Lab staff loosen and tighten this knob by hand, often in gloves, each time they fit another size of syringe.
- It grips a knurled brass insert, 9.5 mm in diameter and 11 mm long, with an M4 thread. The insert bears on a steel bracket and must carry the whole clamping force; the grip may not touch the bracket.
- Torque: 600 N mm.
- The deck lies 14.5 mm below the knob's axis, and the knob must turn past it.
- It is wiped with 70% ethanol.
- Each pump has two, so 3,000 a year.

At 600 N mm a plain small knob slips in a glove. I add a single wing that reaches 13.5 mm from the axis: the fingertip needs 44 N there, and the wing still passes 1 mm above the deck. It is 3.6 mm thick and blends into the round body with 6 mm radii.

The grip is PA6 with 30% glass fibre, moulded straight onto the insert so that the knurl locks it. The insert sits 10.5 mm deep and stands 0.5 mm proud, so only brass touches the bracket and the plastic can't creep under the clamping force. ABS wouldn't stand the ethanol here: it shrinks by about 0.5% onto the brass, which would leave the 2 mm wall round the insert in tension at some 10 MPa, and repeated wiping could crack it. Glass-filled PA6 withstands the wiping. It shrinks onto the brass too, by about 0.4%; with a modulus of some 6000 MPa that makes 24 MPa, but its strength is about 100 MPa even when it has taken up moisture.

The body is 13.5 mm across and 18.5 mm long. I hollow its outer end 6 mm deep, which leaves a 2 mm web and walls of 1.5 to 2 mm; only the thicker wing may show a slight sink. A taper of 0.8° releases it from the mould.

CAD program (CadQuery, mm):

```python
"""Wing knob, of PA6 with 30% glass fibre: wiping with ethanol could crack ABS round the insert."""

import math

import cadquery as cq

KNOB_D, KNOB_L, KNOB_WING, KNOB_HOLLOW = 13.5, 18.5, 13.5, 6
INSERT_D = 9.5
INSERT_L = 11
INSERT_PROUD = 0.5

WING_R = 3.6 / 2  # half the wing's thickness, and the radius of its tip
ROOT_R = 6  # fillet between the wing and the round body

# Centre of the root fillet, and where it touches the round body
root_y = WING_R + ROOT_R
root_x = math.sqrt((KNOB_D / 2 + ROOT_R) ** 2 - root_y**2)
touch = KNOB_D / 2 / (KNOB_D / 2 + ROOT_R)
touch_x, touch_y = root_x * touch, root_y * touch

knob = (
    cq.Workplane("XY")
    .moveTo(touch_x, touch_y)
    .threePointArc((-KNOB_D / 2, 0), (touch_x, -touch_y))
    .tangentArcPoint((root_x, -WING_R), relative=False)
    .lineTo(KNOB_WING - WING_R, -WING_R)
    .threePointArc((KNOB_WING, 0), (KNOB_WING - WING_R, WING_R))
    .lineTo(root_x, WING_R)
    .tangentArcPoint((touch_x, touch_y), relative=False)
    .close()
    .extrude(KNOB_L, taper=0.8)
    .faces(">Z")
    .edges()
    .fillet(0.6)
)

insert_hole = cq.Workplane("XY").circle(INSERT_D / 2).extrude(INSERT_L - INSERT_PROUD)
hollow = cq.Solid.makeCone(4.8, 5, KNOB_HOLLOW, pnt=cq.Vector(0, 0, KNOB_L - KNOB_HOLLOW))

result = knob.cut(insert_hole).cut(cq.Workplane(obj=hollow))
```
